Users take the drone's camera unit off by hand. The part wanted is the carrier that joins its four vibration dampers to the airframe.

Origin on the camera's pan axis, y aft. Four posts with M3 threads come down from the airframe at (38, 38), (38, −38), (−38, −38) and (−38, 28); thumb screws with 12 mm heads hold the carrier up against them. The dampers stand on top of it, 8 mm across, at (±34, 0) and (0, ±34), each with an M3 stud 5 mm long pointing down. The pan motor, 40 mm across, hangs down through the middle and sways on the dampers. Its turning arm passes 8 mm below the ends of the posts, and the screws' 2.5 mm heads must fit in there as well.

The unit weighs about 0.7 kg, and a hard landing doubles that. It hangs in the open air, wet at times. Sixty a year.

With 8 mm between posts and turning arm, a flat plate is the natural shape. I laser-cut it from 2 mm 7075, 90 mm square, which leaves 3.5 mm under the thumb screws' heads.

A hard landing puts 14 N on four dampers, 3.5 N each, midway between posts 76 mm apart: 3.5 × 76 / 4 = 66 N mm. At a damper's seat 16.8 mm of width remains, so the stress is 6 MPa. The plate gives about 0.03 mm, so the dampers do the springing and not the plate.

The 48 mm hole in the middle leaves the motor 4 mm to sway on every side. The dampers screw into self-clinching nuts in drilled 4.2 mm seats, so no loose nut can drop when a user takes the unit off. The screw holes follow the posts. As one of these stands 10 mm off the square, the unit goes on one way only. Corners of 7 mm radius keep the full screw heads on metal.

The part in build123d (millimetres):

```python
"""Cradle."""

import math
from build123d import *

M3_CLEAR = 3.4
CLINCH_HOLE = 4.2
PLATE_T = 2
CRADLE_PITCH = 76
CRADLE_SIDE = 90
CRADLE_HOLE = 48
CRADLE_KEY = 10  # one post stands off the square, so that the unit goes on one way only
DAMPER_R = 34
BOTTOM = (Align.CENTER, Align.CENTER, Align.MIN)


def corners_of(width, length, x=0, y=0):
    return [(x + i * width / 2, y + j * length / 2) for i in (-1, 1) for j in (-1, 1)]


def ring_of(radius, count, start=0):
    return [(radius * math.cos(a), radius * math.sin(a)) for a in (math.radians(start + 360 * k / count) for k in range(count))]


CRADLE_HOLES = [(x, y - CRADLE_KEY * (x < 0 < y)) for x, y in corners_of(CRADLE_PITCH, CRADLE_PITCH)]
CRADLE_NUTS = ring_of(DAMPER_R, 4)
CRADLE_SEATS = {CLINCH_HOLE: CRADLE_NUTS}


def cradle_outline():
    with BuildSketch() as outline:
        RectangleRounded(CRADLE_SIDE, CRADLE_SIDE, 7)
        Circle(CRADLE_HOLE / 2, mode=Mode.SUBTRACT)
        with Locations(*CRADLE_HOLES):
            Circle(M3_CLEAR / 2, mode=Mode.SUBTRACT)
    return outline.sketch


outline = cradle_outline()
seats = CRADLE_SEATS

with BuildPart() as piece:
    extrude(outline, amount=PLATE_T, dir=(0, 0, 1))
    for diameter, places in seats.items():
        with Locations(*places):
            Cylinder(diameter / 2, PLATE_T, align=BOTTOM, mode=Mode.SUBTRACT)

result = piece.part
```
